This part drives a narrow flat belt that carries circuit boards by their edge. Measure from the conveyor rail's inner face, toward the board. A stepper's plain 8 mm shaft comes through the rail and ends at 11 mm. The belt is 3 mm wide and 1 mm thick, runs right beside the rail, and its top must lie 18 mm above the shaft's axis.

Up to 5 mm from the rail you may come close under the board, but never above the belt's top. Beyond that, parts hang below the board, so stay at least 8 mm under it. The belt pulls with about 24 N in each strand, and boards travel at 0.2 m/s. The belt mustn't wander off toward the board. Dry indoor air; 120 a year.

A belt top 18 mm above the axis, less 1 mm of belt, sets the running radius at 17 mm. The part is round throughout, so it is turned from 6061 bar.

It starts 0.2 mm off the rail. The running face is 3.2 mm wide, and the rail keeps the belt's straight runs in on that side. On the board's side a flange stands 0.8 mm proud, which leaves it 0.2 mm below the belt's top. The flange ends 4.9 mm from the rail, inside the permitted 5.

Past the flange only an 18 mm hub remains, 9 mm below the board. It holds an M4 set screw, 8.3 mm from the pulley's end at the rail. There the screw clears the flange and still lands fully on the shaft, which reaches 10.8 mm into the 12 mm bore.

CAD program (CadQuery, mm):

```python
"""Belt pulley. z = 0 is its end at the rail, 0.2 mm off the rail's inner face, and z runs toward the board."""

import cadquery as cq

WHEEL_R = 17
FLAT_BELT = (3, 1)
EDGE_ZONE = 5
BELT_GAP = 0.2
WHEEL_HUB = 18
PULLEY_LONG = 12
PULLEY_GRUB = 8.3
STEPPERS = {23: (56.4, 56, 47.14, 38.1, 8, 21), 17: (42.3, 40, 31, 22, 5, 24)}


def belt_wheel(bore, long):
    rim, edge = FLAT_BELT[0] + BELT_GAP, EDGE_ZONE - BELT_GAP - 0.1
    profile = [
        (bore / 2, 0),
        (WHEEL_R, 0),
        (WHEEL_R, rim),
        (WHEEL_R + 0.8, rim),
        (WHEEL_R + 0.8, edge),
        (WHEEL_HUB / 2, edge),
        (WHEEL_HUB / 2, long),
        (bore / 2, long),
    ]
    return cq.Workplane("XZ").polyline(profile).close().revolve(360, (0, 0, 0), (0, 1, 0))


grub = cq.Workplane("YZ", origin=(0, 0, PULLEY_GRUB)).circle(4 / 2).extrude(WHEEL_HUB)
pulley = belt_wheel(STEPPERS[23][4], PULLEY_LONG).cut(grub)

result = pulley
```
